- Holds the turning half of a laptop stand's joint down on its fixed half, without end play.
- Datum: joint axis and the fixed cup's rim; heights run outward.
- It bears on a plastic web at height 2.5, which has a 16.4 mm hole and lies at the bottom of a well 20.4 mm across there.
- The fixed post ends at 2.0. Two lugs go on to 3.7, each 3.9 × 1.8 mm, centred 3.1 mm either side of the axis. The part must not turn on them.
- A 9 mm wave washer and a 3.9 mm screw press on it from outside.
- Two button legs, 1.4 × 5 mm, slide through it 6.7 mm off the axis, square to the line of the lugs. Their barbs reach 7.85 mm from the axis on the way in.
- Pull from the screw: 100 N at rest, 170 N when the stand is shoved.
- Six in each stand, 600,000 a year.

The web turns under this disc while the screw stands still. If the disc turned too, it could loosen the screw, so its middle hole, 8.2 × 4.1 mm, fits both lugs with 0.2 mm of play.

So much is cut away that the rest must be strong. At 170 N the bending across a diameter is about 310 N·mm on 11.3 mm of remaining width. At 1.5 mm thick that is 73 MPa with the pull spread evenly; S355 steel leaves a reserve for a shove that loads one side more.

The disc is 19.8 mm across, 0.3 mm clear of the well all round, and bears on a ring 1.7 mm wide round the web's hole. Its outer face stands at 4.0, 0.3 mm above the lugs, so the washer presses on steel and not on plastic.

The slots for the legs are 2.2 × 6.6 mm and reach 8 mm from the axis, so the barbs pass. Every slot is wider than the sheet is thick, which suits blanking. The discs are then tumbled and zinc plated.

The model, in FreeCAD:

```python
"""Retainer. Steel disc, keyed on the post's lugs. The screw is seated and backed off 20 degrees, which leaves its wave washer just flat
whatever the stack: the joint has no end play, and drags with 0.6 N m.
Here z = 0 is the disc's inner face, which stands at height 2.5 from the cup's rim."""

import FreeCAD as App
import Part
from FreeCAD import Vector

PLAY = 0.2
LUG_W = 3.9
LUG_T = 1.8
LUG_Y = 3.1
RETAINER_D = 19.8
RETAINER_T = 1.5
RETAINER_SLOT = 6.6
RETAINER_SLOT_IN = 5.8
RETAINER_SLOT_OUT = 8

key_x = LUG_W + PLAY
key_y = 2 * LUG_Y + LUG_T + PLAY
keyhole = Part.makeBox(key_x, key_y, RETAINER_T, Vector(-key_x / 2, -key_y / 2, 0))
keyhole = keyhole.makeFillet(
    RETAINER_T / 2,
    [e for e in keyhole.Edges if abs(e.Vertexes[0].Z - e.Vertexes[1].Z) > RETAINER_T / 2],
)


def slot(x0, x1):
    x = (x0 + x1) / 2
    end = RETAINER_SLOT / 2
    y = end - (x1 - x0) / 2
    a, b, c, d = Vector(x1, -y, 0), Vector(x1, y, 0), Vector(x0, y, 0), Vector(x0, -y, 0)
    wire = Part.Wire([
        Part.LineSegment(a, b).toShape(),
        Part.Arc(b, Vector(x, end, 0), c).toShape(),
        Part.LineSegment(c, d).toShape(),
        Part.Arc(d, Vector(x, -end, 0), a).toShape(),
    ])
    return Part.Face(wire).extrude(Vector(0, 0, RETAINER_T))


retainer = (
    Part.makeCylinder(RETAINER_D / 2, RETAINER_T)
    .cut(slot(RETAINER_SLOT_IN, RETAINER_SLOT_OUT))
    .cut(slot(-RETAINER_SLOT_OUT, -RETAINER_SLOT_IN))
    .cut(keyhole)
)

result = retainer
Part.show(result)
```
